Design the back plate of a small suction impeller. It drives nine blades and turns at up to 20,000 rpm with 0.025 N m.

Datum: the axis, with angles counted anticlockwise from x, seen from the motor. The motor's shaft is 4 mm across; a nut clamps the plate between two 12 mm washers. Each blade is 0.61 mm thick and has two tangs on this side, 2.4 mm wide, which pass through the plate and are headed over it. For the first blade the tangs' centres lie at radius 15.9 mm, angle 7.3°, with the width turned to 60°, and at radius 31.3 mm, angle 56.1°, turned to 112°. The others follow every 40°. The blades end at radius 33.1 mm. The housing's wall stands at radius 36.5 mm. Air may be damp. The impeller is balanced once assembled. We build 60,000 a year.

Balance rules this plate: whatever runs out of true has to be corrected later. I therefore keep it flat and let one stroke of a compound die cut bore, slots and outline together, so they stay concentric.

The sheet is aluminium 5052-H32, 0.61 mm thick, light and resistant to damp. At 20,000 rpm the rim moves at 70 m/s, and the plate's own mass stresses the bore's edge with about 0.8 x 2,700 x 70² = 11 MPa. That is low for this alloy.

The radius is 33.5 mm. It covers the blades' ends, leaves about 1.1 mm of metal outside the outer slots, and keeps 3 mm from the housing.

The bore is 4.05 mm, a close slide on the shaft, and the clamped washers pass the torque. The slots are 2.5 x 0.81 mm, so the tangs enter by hand with 0.1 mm of play on each face and 0.05 mm at each edge.

The part in build123d (millimetres):

```python
"""Impeller disc."""

from build123d import *

IMPELLER_R = 33.5
SHEET = 0.61
BLADES = 9
BLADE_FROM = 14.3
BLADE_HEADING = 60
BLADE_END, BLADE_R, BLADE_TURN = 5, 22, 52  # straight ends, and the arc between them
TANG_W = 2.4
DISC_BORE = 4.05
CUT = Mode.SUBTRACT
BLADE_FAR_END = Pos(BLADE_END, BLADE_R) * Rot(0, 0, BLADE_TURN) * Pos(0, -BLADE_R)
TANGS = [Pos(BLADE_END / 2, -SHEET / 2), BLADE_FAR_END * Pos(BLADE_END / 2, -SHEET / 2)]
BLADE_PLACES = [Rot(0, 0, 360 * k / BLADES) * Pos(BLADE_FROM, 0) * Rot(0, 0, BLADE_HEADING) for k in range(BLADES)]
TANG_SLOT = (TANG_W + 0.1, SHEET + 0.2)


def impeller_plate(bore):
    with BuildSketch() as plan:
        Circle(IMPELLER_R)
        Circle(bore / 2, mode=CUT)
        with Locations(*[b * t for b in BLADE_PLACES for t in TANGS]):
            Rectangle(*TANG_SLOT, mode=CUT)
    return plan.sketch


with BuildPart() as disc:
    extrude(impeller_plate(DISC_BORE), SHEET)

result = disc.part
```
